- Main carrier of a blade server that stands on edge; 50,000 a year, with no paint line.
- Datum: x from its left outer face, y back from the server's front, z up from the server's underside.
- Room: x to 49.7, y 18 to 515, z 6 to 178.1. The right side stays open.
- Circuit board: underside at x = 4, on 24 M3 fixings. Eight of them are each pulled inward with 56 N.
- Rear connectors: x 6 to 19, at z 68, 98 and 124; heights 18, 32 and 10.
- Side cover: 3.8 mm guides at x = 43; on top at y 90, 270 and 460, below at y 400 and 470. It slides back 10 mm, then leaves to the right.
- Floor: pivots at (13, 24) and (40, 24); M3 threads at (44, 110), (44, 230), (44, 345), (43.5, 61), (19, 501) and (31, 501); a screw passes at (18, 44). Roof screws pass at (20, 28) and (33, 28).
- 19 l/s of air leaves at the rear, through a wall that also shields radio noise.

The pan has to carry a board, take clamp loads and let air out, all without paint. I fold it from 1.0 mm galvanised coil in a progressive die: left side, floor, roof and rear wall in one piece. It is punched from outside, so the burr lies inside.

The side has 24 holes of 4.2 mm for pressed-in standoffs. The floor's six threads are drawn collars: 1.1 mm of collar plus the sheet gives 2.1 mm of M3 thread, about four turns, with no loose nuts.

Five L-shaped slots, 4.2 wide, take the cover's 3.8 mm guides. Each opens to the free edge 10 mm behind its closed end, which gives the slide-then-lift movement.

The rear wall has 147 holes of 4.7 mm on a 5.9 pitch, small enough to keep a shield. They open 2,550 mm², so 19 l/s leaves at about 7.5 m/s. Three windows clear the connectors by 0.5 mm all round.

The wall must not leak radio noise at its edges either. If it hangs on the left side alone and stops 2 mm short of floor and roof, it leaves two slots 48 mm long, ten times the width of a hole. So it has 15 mm flanges, folded forward onto floor and roof, each held by three spot welds 16 mm apart, at x = 9, 25 and 41. The wall and its flanges fold first; floor and roof then close over them.

Floor and roof meet 12 mm of each flange, which such a weld needs in 1 mm sheet. The lower flange is notched round the two threads at y 501; the notches stay 5 mm from the middle weld's centre, enough for a 4 mm nugget. The middle weld is made last and with more current, as its neighbours draw some of it off.

A third slot, 166 mm long, is still open between the wall's right edge and the side cover. I ask the cover's designer for a strip of 0.1 mm stainless spring fingers, spot-welded inside the cover, that press on this edge at least every 16 mm. They stand 1.2 mm high when free and are fixed at their front ends, so that the cover slides on without catching. The wall stops 0.7 mm short of the cover to make room for them; in a gap of 0.2 mm, folds that vary by 0.3 mm would jam the strip. Until the cover has it, this slot leaks.

The model, in FreeCAD:

```python
"""Pan."""

import FreeCAD as App
import Part
from FreeCAD import Vector

DEPTH = 517.6
WIDTH, NOSE, FRONT = 50.5, -3, 18  # steel body; y of the lever's face and of the pan's mouth
REAR = NOSE + DEPTH
FLOOR, ROOF, LIP = 6, 178, 47.5  # outside of the pan's walls, and their free edge
THICK = 1.0
COLLAR = 1.1  # height of a tapped M3 collar
GRID = 5.9
VENT = 4.7
TOP_ROW = 169
ROOF_SCREWS = [(20, 28), (33, 28)]
PANEL_SLIDE = 10
PIN_X, TOP_PINS, BOTTOM_PINS = 43, (90, 270, 460), (400, 470)  # guide collars
LEVER_AT = (13, 24)
CATCH_AT = (40, 24)
HOUSING_SCREWS = [(18, 44), (43.5, 61)]
CAGE_SCREWS = [(44, y) for y in (110, 230, 345)]
NOSE_SCREWS = [(19, 501), (31, 501)]
BOARD_X, BOARD = 4, 2.0
BOARD_TOP = BOARD_X + BOARD
FEET = [(y, 98.8) for y in (42, 208, 369)]
BOARD_SCREWS = [(45, 17), (208, 170.5), (42, 170.5), (369, 170.5), (369, 17), (500, 170.5), (500, 17)]
CPUS = [(112, 50), (250, 50)]
SINK_HOLES = [(u, v) for u in (-45, 45) for v in (-25, 25)]
SINK_SCREWS = [(y + u, z + v) for y, z in CPUS for u, v in SINK_HOLES]
CARDS = [(425, 48), (425, 138)]
CARD_HOLES = [(-36, 23), (36, -23), (-36, -23)]
CARD_SCREWS = [(y + u, z + v) for y, z in CARDS for u, v in CARD_HOLES]
MIDPLANE = {"signal": (98, 32), "power": (68, 18), "guide": (124, 10)}  # z and height of each rear connector
PLUG_HEIGHT = 13

X, Y, Z = Vector(1, 0, 0), Vector(0, 1, 0), Vector(0, 0, 1)


def span(middle, size):
    return middle - size / 2, middle + size / 2


def block(x, y, z):
    """A box between the given limits on each axis."""
    return Part.makeBox(x[1] - x[0], y[1] - y[0], z[1] - z[0], Vector(x[0], y[0], z[0]))


def row(n):
    return TOP_ROW - n * GRID


def rounded(shape, radius, axis, wanted=lambda middle: True):
    """Fillet the edges along an axis whose middle is wanted."""
    edges = [
        e
        for e in shape.Edges
        if abs(e.tangentAt(e.FirstParameter).dot(axis)) > 0.999 and wanted(e.CenterOfMass)
    ]
    return shape.makeFillet(radius, edges)


def cylinders(places, diameter, height, axis=Z):
    return [Part.makeCylinder(diameter / 2, height, place, axis) for place in places]


def level(points, z):
    return [Vector(x, y, z) for x, y in points]


# floor, side and roof
length = (FRONT, REAR - 3)
pan = rounded(block((0, LIP), length, (FLOOR, ROOF)), 2 * THICK, Y, lambda m: m.x < LIP / 2)
pan = pan.cut(
    rounded(block((THICK, LIP), length, (FLOOR + THICK, ROOF - THICK)), THICK, Y, lambda m: m.x < LIP / 2)
)

# rear wall
height = (FLOOR + 3, ROOF - 3)
right = WIDTH - 1.5  # leaves room for the side cover's spring fingers
rear = rounded(
    block((0, right), (REAR - 10, REAR), height), 2 * THICK, Z, lambda m: m.x < right / 2 and m.y > REAR - 5
)
rear = rear.cut(
    rounded(
        block((THICK, right), (REAR - 10, REAR - THICK), height),
        THICK,
        Z,
        lambda m: m.x < right / 2 and m.y > REAR - 5,
    )
)
pan = pan.fuse(rear)

# flanges of the rear wall, spot-welded to floor and roof
width = (3, LIP)
flanges = rounded(
    block(width, (REAR - 15, REAR), (FLOOR + THICK, ROOF - THICK)), 2 * THICK, X, lambda m: m.y > REAR - 5
)
flanges = flanges.cut(
    rounded(
        block(width, (REAR - 15, REAR - THICK), (FLOOR + 2 * THICK, ROOF - 2 * THICK)),
        THICK,
        X,
        lambda m: m.y > REAR - 5,
    )
)
for x, y in NOSE_SCREWS:
    notch = block(span(x, 5), (y - 5, y), (FLOOR + THICK, FLOOR + 2 * THICK))
    notch = notch.fuse(Part.makeCylinder(5 / 2, THICK, Vector(x, y, FLOOR + THICK)))
    flanges = flanges.cut(notch)  # clear the floor's rear collars by 0.5 mm
pan = pan.fuse(flanges).removeSplitter()

# rear connectors
for z, h in MIDPLANE.values():
    opening = block((BOARD_TOP - 0.5, BOARD_TOP + PLUG_HEIGHT + 0.5), (REAR - THICK, REAR), span(z, h + 1))
    pan = pan.cut(rounded(opening, 0.6, Y))

# slots for the guide collars
a, b = span(PIN_X, 4.2)
way = PANEL_SLIDE
outline = [(a, -1.9), (b, -1.9), (b, way - 2.3), (LIP + 1, way - 2.3), (LIP + 1, way + 2.1), (a, way + 2.1)]
slot = Part.Face(Part.makePolygon(level(outline + outline[:1], 0))).extrude(Vector(0, 0, THICK))
bend = Vector(b, way - 2.3, THICK / 2)
slot = rounded(slot, 0.6, Z, lambda m: m.distanceToPoint(bend) < 0.01)
slot = rounded(slot, 1.8, Z, lambda m: m.x < a + 0.01 or m.y < -1.89)
for z, places in ((ROOF - THICK, TOP_PINS), (FLOOR, BOTTOM_PINS)):
    for y in places:
        pan = pan.cut(slot.translated(Vector(0, y, z)))

# screw holes
side = [Vector(0, y, z) for y, z in FEET + BOARD_SCREWS + SINK_SCREWS + CARD_SCREWS]
pan = pan.cut(
    cylinders(side, 4.2, THICK, X)
    + cylinders(level([LEVER_AT, CATCH_AT], FLOOR), 4.2, THICK)
    + cylinders(level(HOUSING_SCREWS[:1], FLOOR), 3.4, THICK)
    + cylinders(level(ROOF_SCREWS, ROOF - THICK), 3.4, THICK)
)

# extruded holes of 3 mm, standing on the floor
collars = CAGE_SCREWS + HOUSING_SCREWS[1:] + NOSE_SCREWS
pan = pan.fuse(cylinders(level(collars, FLOOR + THICK), 3 + THICK, COLLAR))
pan = pan.cut(cylinders(level(collars, FLOOR), 3, THICK + COLLAR))

# vents
grid = [(8.5 + i * GRID, row(n)) for i in range(7) for n in range(27)]
vents = [Vector(x, REAR - THICK, z) for x, z in grid if x > 24 or not 54 < z < 134]
pan = pan.cut(cylinders(vents, VENT, THICK, Y))

result = pan.removeSplitter()
Part.show(result)
```
